The moving end of a cable chain runs behind a router's gantry beam, but the carriage that pulls it is in front. We need an arm over the top, 150 a year.

Depths are from the beam's front, heights from its centre line, and sideways from the carriage's middle. The beam's top is at 100 mm and its back at 115 mm depth. The part mounts on the carriage's rear-facing plate, 2 mm in front of the beam, with M5 threads 38 mm to each side at 129 mm height. The chain's end link hangs from a level of 89 mm, centred at 154 mm depth. It is 50 mm long and 52 mm wide, with two M4 screws 45 mm apart from front to back. The leads leave the link to the right and turn up at 63 mm; keep out of their way. Chain and leads pull down with about 20 N. The arm must never touch the beam.

The arm has to step over a corner, so it is a folded strip: up the carriage plate, back over the beam, down behind it, and back again over the chain. 2 mm galvanised sheet, 100 mm wide, takes the three folds and needs no finish.

It passes 5 mm above the beam and 4 mm behind it. With 20 N at the chain, 156 mm from the root, the arm sinks about 2 mm there and less over the beam, so it stays clear. Bending stress at the root is about 47 N/mm².

The last shelf is at 89 mm, level with the top of the end link, and has two 5.4 mm holes for press-in M4 nuts. Its right side is cut away from 28 mm outward, just past the link's end. That opens the path where the leads turn up at 63 mm.

The model, in CadQuery:

```python
"""Chain bracket."""

import cadquery as cq

CLEARANCE = {3: 3.4, 4: 4.5, 5: 5.5, 6: 6.6, 8: 9, 10: 11}
CLINCH_HOLE = 5.4  # self-clinching nut M4
CHAIN_H, CHAIN_SCREWS = 36, 45
X_TRAY_Z = -57
X_CHAIN_Y, X_CHAIN_R = 154, 55
SADDLE_FRONT = -2
BRACKET_W, BRACKET_T = 100, 2
BRACKET_Z, BRACKET_RISE = 105, 36
BRACKET_DROP_Y, BRACKET_END_Y = 119, 186
BRACKET_SCREW_X, BRACKET_SCREW_Z = 38, 129
BRACKET_NOTCH_X, BRACKET_NOTCH_Y = 28, 100
X_CHAIN_TOP = X_TRAY_Z + CHAIN_H + 2 * X_CHAIN_R


def bends(*corners):
    """Selects the edges along x at (y, z) corners of the section."""
    selector = cq.selectors.NearestToPointSelector((0, *corners[0]))
    for corner in corners[1:]:
        selector = selector + cq.selectors.NearestToPointSelector((0, *corner))
    return selector


# The two sides of the bent sheet
t = BRACKET_T
line = [
    (SADDLE_FRONT, BRACKET_Z + BRACKET_RISE),
    (SADDLE_FRONT, BRACKET_Z),
    (BRACKET_DROP_Y, BRACKET_Z),
    (BRACKET_DROP_Y, X_CHAIN_TOP),
    (BRACKET_END_Y, X_CHAIN_TOP),
]
beside = [
    (SADDLE_FRONT + t, BRACKET_Z + BRACKET_RISE),
    (SADDLE_FRONT + t, BRACKET_Z + t),
    (BRACKET_DROP_Y + t, BRACKET_Z + t),
    (BRACKET_DROP_Y + t, X_CHAIN_TOP + t),
    (BRACKET_END_Y, X_CHAIN_TOP + t),
]

# Inner radii are one thickness
bracket = (
    cq.Workplane("YZ")
    .polyline(line + beside[::-1])
    .close()
    .extrude(BRACKET_W / 2, both=True)
    .edges(bends(beside[1], line[2], beside[3]))
    .fillet(t)
    .edges(bends(line[1], beside[2], line[3]))
    .fillet(2 * t)
)

notch = (
    cq.Workplane("XY")
    .box(
        BRACKET_W - BRACKET_NOTCH_X,
        BRACKET_END_Y - BRACKET_NOTCH_Y,
        BRACKET_Z + t - X_CHAIN_TOP,
        centered=False,
    )
    .translate((BRACKET_NOTCH_X, BRACKET_NOTCH_Y, X_CHAIN_TOP))
)

bracket_screws = (
    cq.Workplane("XZ", origin=(0, SADDLE_FRONT, 0))
    .pushPoints([(-BRACKET_SCREW_X, BRACKET_SCREW_Z), (BRACKET_SCREW_X, BRACKET_SCREW_Z)])
    .circle(CLEARANCE[5] / 2)
    .extrude(-t)
)

chain_screws = (
    cq.Workplane("XY", origin=(0, X_CHAIN_Y, X_CHAIN_TOP))
    .pushPoints([(0, -CHAIN_SCREWS / 2), (0, CHAIN_SCREWS / 2)])
    .circle(CLINCH_HOLE / 2)
    .extrude(t)
)

result = bracket.cut(notch).cut(bracket_screws).cut(chain_screws)
```
